One tendon spreads the thigh of our crawling robot. It has to reach the thigh from a point out behind the pelvis plate, and this arm holds that point.

Measure from the plate's rear face. The rope's eye lies 34 mm behind it, on the arm's centre line, and the rope goes through at right angles to the arm. Two flared eyelets sit there back to back, each with a shank 8 mm in diameter and 3.9 mm long. The plate has two 3.4 mm holes, 9 mm apart, across the rope's direction.

The rope comes slanting in from a hole in the plate, 25 mm to one side of the arm and 24 mm farther from the thigh than the eye. It turns through the eye and leaves toward the thigh, roughly at right angles to the arm, with up to 400 N. Indoor use. Left and right should be the same piece; four are needed a year.

The incoming rope pulls 206 N to the side and 198 N away from the thigh, the outgoing one 400 N toward it. That leaves about 200 N each way, or 7 N m at the plate. A bar 16 mm wide and 8 mm thick has about 305 and 169 mm³ there after its screw holes, so the stress is near 65 MPa. That is comfortable for 6061.

Nothing here needs more than a sawn length of flat bar, 42 mm long, drilled in a jig. The 8 mm thickness takes both eyelet shanks, and 4 mm of metal remains on either side of the eye. The eye is reamed from both faces, so each eyelet finds a lead-in and the bar fits either hip.

Two M3 threads in the end, 9 mm deep, take screws through the plate. They are the tightest spot. With the bar tipping about its edges, the harder-loaded one sees about 1.1 kN, so they must be tightened properly.

The model, in CadQuery:

```python
"""Outrigger. The origin is in the middle of the face toward the thigh; the plate's rear face lies at x = 21, and the eye at x = -13."""

import cadquery as cq

CORE = {3: 2.5, 4: 3.3, 6: 5}
LEAD_IN = 0.3
EYELET_D = 8
HIP_AT = (-38, 40, -26)
BRACKET_T = 8
OUTRIGGER_W = 16
OUTRIGGER_SCREW = 4.5
PLATE_T = 4
BOTH = (-1, 1)


def tapped(size, thread):
    """A tapped hole's cutter: its mouth at the origin, running along -x."""
    mouth, r = size / 2, CORE[size] / 2
    depth = thread + size * 0.6
    return (
        cq.Workplane("XY")
        .polyline([(0, 0), (0, mouth), (-thread, mouth), (-thread, r), (-depth, r), (-depth - 0.6 * r, 0)])
        .close()
        .revolve(360, (0, 0, 0), (1, 0, 0))
    )


HIP_REACH = -HIP_AT[0] - PLATE_T
OUTRIGGER = (HIP_REACH + OUTRIGGER_W / 2, OUTRIGGER_W, BRACKET_T)
OUTRIGGER_EYE = (OUTRIGGER_W - OUTRIGGER[0]) / 2

bar = (
    cq.Workplane("XY")
    .box(*OUTRIGGER, centered=(True, True, False))
    .faces(">Z")
    .workplane(origin=(OUTRIGGER_EYE, 0, 0))
    .hole(EYELET_D)
    .edges("%CIRCLE")
    .chamfer(LEAD_IN)
)

for k in BOTH:
    bar = bar.cut(tapped(3, 9).translate((OUTRIGGER[0] / 2, k * OUTRIGGER_SCREW, BRACKET_T / 2)))

result = bar
```
